A nose cone has to cover the hub and nut of an aircraft's propeller and lead the air onto a nacelle 38 mm across, whose front edge is 8.5 mm behind the propeller's plane. The hub is 16 mm across and reaches 4 mm to either side of that plane. Forward of the plane the nut ends at 11.2 mm and the 5 mm shaft at 12; two blade roots leave sideways, each 7 mm wide and 7.5 mm deep along the shaft; behind it, a 32 mm plate with its front face at -4 mm and its rear face at -7 offers M2 threads 11.5 mm to either side, square to the blades, for screws 8 mm long. It turns at 10,000 rpm in rain and dust, must come off to reach the nut, and 120 are needed a year.

There is little load here, but the cone must be light, centred and removable. Sintered PA12 gives a thin shell with posts and slots in one piece and needs no mould for 120 a year.

Two tangent arcs draw the outside, from a tip 17 mm ahead of the propeller to a rim 37.6 mm across. The rim ends 1 mm short of the nacelle and nearly matches its width.

The wall is 1 mm ahead of the plate; around the plate it grows from 1.4 mm to 2.7 mm at the rim. Inside, two 6 mm posts stand on the plate and carry the clamping, so the screws do not bend the shell. Their seats lie 5 mm above the plate, which leaves the last 3 mm of each screw for the thread. The heads sink into 4.2 mm wells, reached from the front.

A rear bore of 32.3 mm centres the cone on the plate. The blade slots are 8.6 mm wide and open to the rear, so the cone slides on over a fitted propeller.

CAD program (CadQuery, mm):

```python
"""Spinner."""

import math
import cadquery as cq

SLIP = 0.3  # play of a rod, tube or disc in a sintered or laser-cut hole
PROP_Y = 246
SPINNER, SPINNER_NOSE = [(60, 12), (11, 106)], 229  # tangent arcs from the tip: degrees turned, radius
HUB_T = 8
BACKPLATE_D = 32
SPINNER_SCREWS = 23


def sin(degrees):
    return math.sin(math.radians(degrees))


def cos(degrees):
    return math.cos(math.radians(degrees))


def nose_arcs(arcs, tip, inset):
    """Tangent arcs (degrees turned, radius) that start square to the Y axis at tip and fall away from it; drawn in by inset.

    Each arc is given by its start, middle and end points.
    """
    points, x, y, heading = [], 0.0, tip, 0
    for turn, radius in arcs:
        x, y = x - radius * sin(heading), y - radius * cos(heading)
        points.append([(x + (radius - inset) * sin(a), y + (radius - inset) * cos(a)) for a in (heading, heading + turn / 2, heading + turn)])
        heading += turn
        x, y = x + radius * sin(heading), y + radius * cos(heading)
    return points


def spinner_body(inset=0.0):
    """About Z, which points forward from the propeller's plane."""
    arcs = nose_arcs(SPINNER, PROP_Y - SPINNER_NOSE, inset)
    profile = cq.Workplane("XZ").moveTo(*arcs[0][0])
    for _, middle, end in arcs:
        profile = profile.threePointArc(middle, end)
    return profile.lineTo(0, arcs[-1][-1][1]).close().revolve(360, (0, 0), (0, 1))


SPINNER_HOLES = [(0, a * SPINNER_SCREWS / 2) for a in (-1, 1)]
SPINNER_SEAT = 1

base = nose_arcs(SPINNER, PROP_Y - SPINNER_NOSE, 0)[-1][-1][1]
hub_back = cq.Workplane("XY", origin=(0, 0, -HUB_T / 2))
columns = hub_back.pushPoints(SPINNER_HOLES).circle(6 / 2).extrude(20)
cavity = (
    spinner_body(1)
    .intersect(hub_back.box(40, 40, 20 + HUB_T / 2, centered=(True, True, False)))
    .cut(columns)
)
backplate = cq.Workplane("XY", origin=(0, 0, base)).circle((BACKPLATE_D + SLIP) / 2).extrude(-HUB_T / 2 - base)
# slots for the blades
slots = (
    cq.Workplane("YZ", origin=(0, 0, base))
    .slot2D(2 * (4.8 - base), 8.6, 90)
    .extrude(BACKPLATE_D, both=True)
)
screws = cq.Workplane("XY", origin=(0, 0, base)).pushPoints(SPINNER_HOLES).circle(2.3 / 2).extrude(30)
heads = cq.Workplane("XY", origin=(0, 0, SPINNER_SEAT)).pushPoints(SPINNER_HOLES).circle(4.2 / 2).extrude(20)

result = spinner_body().cut(cavity).cut(backplate).cut(slots).cut(screws).cut(heads)
```
